Dry dirt from a robot's front nozzle is collected in a bin that slides in from the side, next to the battery. Measure out from the battery's end, up from the rails it stands on, and back from the sealing ports' faces.

- Room: 171 mm out, to a stop that is clamped on once the bin is in, and 172 mm up, to a shelf. Outside the shelf a hose crosses 169 mm up; the bin slides out under it, and the neck's cap may reach out below it.
- The rails' uprights, 15 mm high, leave room from 6 to 192 mm back. A guide under the shelf, from 132 mm up, stops the bin's top at 192 mm too.
- Two ports press on the front through foam rings, 58 mm across, 44 mm inside and 10 mm thick. They should be squeezed by about a quarter. Inlet: 45 out, 127 up. Outlet: 125 out, 82 up.
- A filter, 66 mm across and 68 long, plugs into the outlet from inside through a 44 mm hole in a 5 mm wall.
- Emptying and filter changes go through a 112 mm screw neck in the outer end; its seal needs a 120 mm hole.
- Hold at least 3.5 litres, under slight suction.
- 400 a year.

The bin is a closed box with three holes, so it is rotationally moulded in HDPE and then routed. The material takes knocks when it is emptied, and the tool is cheap enough for 400 a year. A 5 mm wall suits both the filter's collar and the neck's seal.

It fills the bay: 168 mm long, 184.5 mm deep and 166 mm high, about 4 litres inside. The depth matters most. With its back on the rear rail and the guide, the front leaves 7.4 mm for each 10 mm foam ring, so the rings are squeezed by a quarter and seal without a latch. Rotational moulding usually holds about 1%, here 1.8 mm, which could jam the bin between the uprights or leave the rings only 0.8 mm of squeeze. So the depth must be held to ±1 mm, by cooling each bin in a fixture.

Both air holes are 44 mm and lie in the front face. At the inlet the ring reaches onto the rounded corner, where the wall falls away by up to 1.9 mm; the ring's squeeze of 2.6 mm covers that, and on the shallowest bin, with 1.6 mm, only the ring's outermost millimetre lifts. The 120 mm hatch hole is in the outer end, which faces the user, and is large enough to pass the filter. Upright corners are rounded by 22 mm and the other edges by 14 mm, so dust doesn't lodge there.

The part in CadQuery (millimetres):

```python
"""Dust bin, drawn where it stands in the robot.

Out is -x from the battery's end at x = -127, up is +z from the rails at z = 218, and back is +y from the ports' faces at y = -105.9.
"""

import cadquery as cq

CHASSIS_Z, CHASSIS_T = 205, 8
DECK_TOP = CHASSIS_Z + CHASSIS_T
BAY_Y, RAIL_T = (-100, 86), 5
DUST_PORTS = ((-172, 345), (-252, 300))
TANK_WALL, TANK_EDGE = 5, 14
BIN_X, BIN_Y, BIN_Z = (-298, -130), (BAY_Y[0] + 1.5, BAY_Y[1]), (DECK_TOP + RAIL_T, 384)
FILL_D = 112
SEAL_WALL = 4
BIN_HATCH = (BIN_X[0], sum(BIN_Y) / 2, 306)


def tank_body(xs, ys, zs, depth, back_corner=22):
    (x0, x1), (y0, y1), (z0, z1) = xs, ys, zs
    return (
        cq.Workplane("XY", origin=(x0 + depth, y0 + depth, z0 + depth))
        .box(x1 - x0 - 2 * depth, y1 - y0 - 2 * depth, z1 - z0 - 2 * depth, centered=False)
        .edges("|Z").fillet(back_corner - depth)
        .faces("<Z or >Z").edges().fillet(TANK_EDGE - depth)
    )


bin_body = lambda depth: tank_body(BIN_X, BIN_Y, BIN_Z, depth)  # 4 litres

outside, inside = bin_body(0), bin_body(TANK_WALL)

hatch = (
    cq.Workplane("YZ", origin=(BIN_HATCH[0] - 1, BIN_HATCH[1], BIN_HATCH[2]))
    .circle(FILL_D / 2 + SEAL_WALL)
    .extrude(TANK_WALL + 2.5)
)
ports = (
    cq.Workplane("XZ", origin=(0, BIN_Y[0] + TANK_WALL + 1.5, 0))
    .pushPoints(DUST_PORTS)
    .circle(44 / 2)
    .extrude(TANK_WALL + 2.5)
)

result = outside.cut(inside).cut(hatch).cut(ports)
```
